When a scissor lift table is serviced, two props stop its empty deck from sinking. Each swings on a lower arm and is stowed there the rest of the time.

- In use, the free end lies on the base's floor plate and butts against an upright bar that rises 50 mm above the plate.
- The deck should stop at about 950 mm. There the prop's pivot, an M10 bolt, is 291 mm ahead of the bar's face and 72 mm above the plate. As the deck sinks, the bolt moves toward the bar.
- One prop alone must hold the empty deck, which pushes it endwise with about 1.5 kN. It never holds a loaded deck.
- Stowed, it lies on a 6 mm pin, 195 mm further up the arm and 10 mm nearer the line through the arm's pivots than the bolt.
- Sideways there are 14 mm between the bolt's washer and the end of that pin.
- Dry indoor use; 4,000 a year.

A flat bar in compression is enough here. The strut is laser-cut from 8 mm S355 plate, 25 mm wide, and powder coated.

Its length follows from where the deck must stop. From the bolt to the square end it is 295 mm. Sloping down to the floor plate, it reaches 291 mm rearward, which is the distance to the bar at a deck height of 950 mm. The end stands about 25 mm high against the bar, half the bar's height, so it can't ride over the top.

Sideways buckling is the weak direction. For a 25 x 8 mm section pinned at both ends, 9.87 x 210,000 x 1,067 / 295² gives 25 kN, against a push of 1.5 kN.

The other end is rounded about a 10.5 mm hole, which turns freely on the M10 bolt. Stowed, the strut reaches well past the rest pin and its own weight keeps it there. Its 8 mm thickness leaves 6 mm of the pin's end showing, so it doesn't slip off sideways.

The part in CadQuery (millimetres):

```python
"""Safety strut."""

import cadquery as cq

M10_CLEAR = 10.5
STRUT_L = 295
STRUT_W = 25
STRUT_T = 8

result = (
    cq.Workplane("XY")
    .moveTo(0, -STRUT_W / 2)
    .lineTo(STRUT_L, -STRUT_W / 2)
    .lineTo(STRUT_L, STRUT_W / 2)
    .lineTo(0, STRUT_W / 2)
    .threePointArc((-STRUT_W / 2, 0), (0, -STRUT_W / 2))
    .close()
    .moveTo(0, 0)
    .circle(M10_CLEAR / 2)
    .extrude(STRUT_T / 2, both=True)
)
```
